A strut's length is read by a laser beam from a small optical head. This part holds the head on the strut and lets the fitter centre the beam before locking it. Datum: nominal beam axis at the mounting face.

- Head: Ø2.4 × 7 mm, bonded in, its beam square to the face
- Mounting face: flat titanium, with two M1.6 threads 4 mm either side of the beam and 1 mm below it
- Screw heads are Ø3
- Adjustment: at least 0.2 mm each way in the plane of the face
- The target is up to 16 mm along the beam; errors from the head's fit must stay inside the adjustment
- The face ends 3.6 mm above the beam; its full width ends 3.5 mm below
- Vacuum, 4 K to 300 K, non-magnetic
- 360 needed each year

Centring needs a sliding plate, and pointing needs a long enough bore. One milled titanium piece gives both, and it shrinks with the face it is clamped to.

The plate is 1 mm thick, with two ears for the screws. Their Ø2 holes around M1.6 screws give (2 − 1.6) / 2 = 0.2 mm of slide each way. The plate reaches 3 mm above the beam and 2.6 mm below, so its top and bottom edges stay on the face when shifted.

A hexagonal boss, 4.5 mm across flats, brings the bore to 3.2 mm long. The bore is reamed to 2.42 mm. The head can then tilt by 0.02 / 3.2 = 0.006 rad at most, which moves the beam 0.1 mm at 16 mm: half the slide.

The boss stands 0.2 mm from the Ø3 screw heads, only just enough for the slide.

CAD program (build123d, mm):

```python
"""Sensor flange."""

from build123d import *

FLANGE_T, FLANGE_HEX, FLANGE_H, CROWN_R, EAR_R = 1, 4.5, 3.2, 4.5, 1.6
FLANGE_OUTLINE = ((-7.5, -2.6), (7.5, -2.6), (2.6, 3), (-2.6, 3))
FLANGE_SCREWS = ((-4, -1), (4, -1))
FLANGE_HOLE = 2  # the flange slides 0.2 each way to centre the beam on the target
SENSOR_BORE = 2.42

with BuildPart() as flange:
    with BuildSketch() as plate:
        Polygon(*FLANGE_OUTLINE, align=None)
        fillet(plate.vertices().group_by(Axis.Y)[-1], CROWN_R)
        fillet(plate.vertices().group_by(Axis.Y)[0], EAR_R)
    extrude(amount=FLANGE_T)
    with BuildSketch():
        RegularPolygon(FLANGE_HEX / 2, 6, major_radius=False)
    extrude(amount=FLANGE_H)
    Hole(SENSOR_BORE / 2)
    with Locations(*FLANGE_SCREWS):
        Hole(FLANGE_HOLE / 2)

result = flange.part
```
